For hand use of a valve actuator, this compound gear slides along its pin and breaks the train. Heights count from the spring-loaded washer under it, in the driving position.

- Pin: 3 mm, hardened, fixed at its foot.
- Driver: pinion of 12 teeth, module 0.5, shift +0.3, 15.75 mm away, from -3.2 to 3.5 mm.
- Driven: wheel of 54 teeth, module 0.6, shift -0.3, 19.8 mm away, from 3.7 to 7.3 mm.
- A release rod's foot, a ring of 3.6 to 5.3 mm diameter, presses on top at 8 mm, within a 6.4 mm hole. The gear runs against it.
- Pushed down 5.2 mm, it must leave the driven wheel and stay with the driver. Let go, it must mesh again by itself.
- Torque up to 180 mN m at 200 rpm.
- We cannot cut gears. 10,000 are needed yearly.

Each return to mesh may bring tooth end against tooth end, which plastic teeth this small would not stand for long. So the gear is 42CrMo4, hardened. Metal injection moulding forms both sets of teeth without cutting, and the wheel's flat underside lets it stand in the furnace.

The centres give 51 and 12 teeth. The wheel is 2.8 mm thick. The pinion ends at 7.3 mm, so it is free of the driven wheel after 3.6 mm, and the full stroke leaves 1.6 mm between them. Its tooth ends are bevelled to lead them back in.

A 5.9 mm hub stands 0.7 mm above the teeth and runs on the rod's foot. The bore is honed to 3.06 mm over a length of 8 mm, which keeps the gear upright as it slides.

The part in CadQuery (millimetres):

```python
"""Release gear. Heights here count from the actuator's mounting face: the top of the washer, the brief's zero, is at z = 41.5."""

import math
import cadquery as cq

PLATE_Z = 49.5
MODULES, WHEELS, PINION, SHIFT = (0.5, 0.5, 0.6, 0.8, 1, 1.5), (42, 51, 54, 51, 54, 66), 12, 0.3
AXLES = {1: (3, 26, 35.6), 2: (3, 26, 33), 3: (3, 26, 32), 4: (4, 30, 32), 5: (6, 35, 27)}  # pin, its length, top of its boss
GEAR_PLAY = 0.06
WHEEL_Z = {1: (45, 48), 2: (41.5, 44.3), 3: (45.2, 48.8), 4: (32.5, 36.5), 5: (38.5, 44)}


def polar(r, angle):
    return r * math.cos(math.radians(angle)), r * math.sin(math.radians(angle))


def toothed(module, count, shift, z0, z1, backlash=0.1):
    """A 20 degree involute gear from z0 to z1 with round roots and a tooth on +x; backlash in modules."""
    alpha, pitch = math.radians(20), module * count / 2
    base, tip, root = pitch * math.cos(alpha), pitch + module * (1 + shift), pitch - module * (1.25 - shift)
    involute = lambda a: math.tan(a) - a
    half = lambda r: math.degrees((math.pi / 2 + 2 * shift * math.tan(alpha) - backlash / 2) / count + involute(alpha) - involute(math.acos(base / r)))
    start, step = max(base, root + 0.3 * module), 360 / count
    middle = (start + tip) / 2
    outline = cq.Workplane("XY", origin=(0, 0, z0)).moveTo(*polar(start, -half(start)))
    for a in (k * step for k in range(count)):
        outline = (
            outline
            .threePointArc(polar(middle, a - half(middle)), polar(tip, a - half(tip)))
            .threePointArc(polar(tip, a), polar(tip, a + half(tip)))
            .threePointArc(polar(middle, a + half(middle)), polar(start, a + half(start)))
            .threePointArc(polar(root, a + step / 2), polar(start, a + step - half(start)))
        )
    return outline.close().extrude(z1 - z0)


top, root = WHEEL_Z[3][1], 3.4
wheel = toothed(MODULES[1], WHEELS[1], -SHIFT, *WHEEL_Z[2], backlash=0.2)
pinion = toothed(MODULES[2], PINION, SHIFT, WHEEL_Z[2][1], top, backlash=0.2)
hub = cq.Workplane("XY", origin=(0, 0, top)).circle(5.9 / 2).extrude(PLATE_Z - top)  # the hub runs on the rod's foot
lead = (
    cq.Workplane("XZ")
    .polyline([(root, top), (root + 2, top), (root + 2, top - 1)])
    .close()
    .revolve(360, (0, 0, 0), (0, 1, 0))
)

gear = (
    wheel.union(pinion)
    .union(hub)
    .cut(lead)  # leads the teeth into mesh
    .faces(">Z")
    .workplane()
    .hole(AXLES[2][0] + GEAR_PLAY)
)

result = gear
```
